On the drive shaft of a cleaning robot, a gearmotor's hollow shaft and a ball bearing must be clamped as one stack. Between them is a gap that this part fills.

- Gap to fill: 7 mm.
- On one side: hollow shaft of carbon steel, 63 mm long, 14 mm bore, 25 mm outside, with a 5 mm keyway.
- On the other: inner ring of a 6002 bearing, 15 mm bore, 20.4 mm outside. The part must touch neither the bearing's seal nor its outer ring.
- Through the middle: stainless shaft, 15.01 mm at its thickest here. The part is slipped on by hand.
- Surrounding flange: fixed, 28 mm bore.
- Clamp force: up to 6 kN, from one M6 screw. The stack turns at 150 rpm.
- 600 pieces a year.

The outside has to stay under the 20.4 mm of the bearing's inner ring, yet leave enough face for the clamp force. I choose 19 mm, which keeps 0.7 mm away from the ring's edge and 4.5 mm from the fixed flange.

The bore is 15.1 mm, so the ring slides over the bearing's journal. All edges have a 0.3 mm chamfer, and the end faces that remain measure 72 mm². At 6 kN that is 83 MPa, and still under 100 MPa where the keyway of the hollow shaft takes a little of the face away.

It is turned and bored from 303 stainless bar, the second face in another set-up to hold the length. Stainless expands much like the shaft inside it, so the ring itself takes nothing from the clamp as it warms. The hollow shaft does: over 40 °C of warming, it and the bearing grow about 0.017 mm less than the stainless shaft. At 6 kN the screw, shaft and stack give by only about 0.04 mm in all, so roughly 40% of the clamp goes and some 3.5 kN is left. That still keeps the stack closed, and keys carry the torque.

CAD program (build123d, mm):

```python
"""Gearbox spacer."""

from build123d import *

STOUT = 3
PLATE = 5
WHEEL_BEARING = (15, 32, 9, 20.4)
BOX_Y = 130
WALL_Y = BOX_Y - STOUT
FLANGE_T = 12
FLANGE_LIP = 2
GEARBOX_W = 56
QUILL_L = 63
TORQUE_GAP = 3.5
FLANGE_Y = WALL_Y - FLANGE_T
GEARBOX_Y = FLANGE_Y - TORQUE_GAP - PLATE - GEARBOX_W / 2


def outline(*corners):
    """A closed sketch through corners (x, y) or (x, y, radius)."""
    with BuildSketch() as sketch:
        with BuildLine():
            Polyline(*[c[:2] for c in corners], close=True)
        make_face()
        for x, y, radius in (c for c in corners if len(c) == 3):
            fillet(sketch.vertices().sort_by_distance((x, y, 0))[0], radius)
    face = sketch.face()
    return Sketch([face if face.normal_at().Z > 0 else -face])


def turned(*corners, place=Location(), mode=Mode.ADD):
    """Revolves a half section of corners (diameter, z) or (diameter, z, chamfer) about z."""
    points, section = [Vector(c[0] / 2, c[1]) for c in corners], []
    for k, (corner, point) in enumerate(zip(corners, points)):
        neighbours = (points[k - 1], points[(k + 1) % len(points)])
        section += [point + (n - point).normalized() * corner[2] for n in neighbours] if len(corner) == 3 else [point]
    axis = Axis(place.position, Plane(place).z_dir)
    revolve(place * (Plane.XZ * outline(*[(p.X, p.Y) for p in section])), axis, mode=mode)


bearing = WHEEL_BEARING
length = FLANGE_Y + FLANGE_LIP - GEARBOX_Y - QUILL_L / 2

with BuildPart() as sleeve:
    bore, outside = bearing[0] + 0.1, bearing[0] + 4
    turned((bore, 0, 0.3), (outside, 0, 0.3), (outside, length, 0.3), (bore, length, 0.3))

result = sleeve.part
```
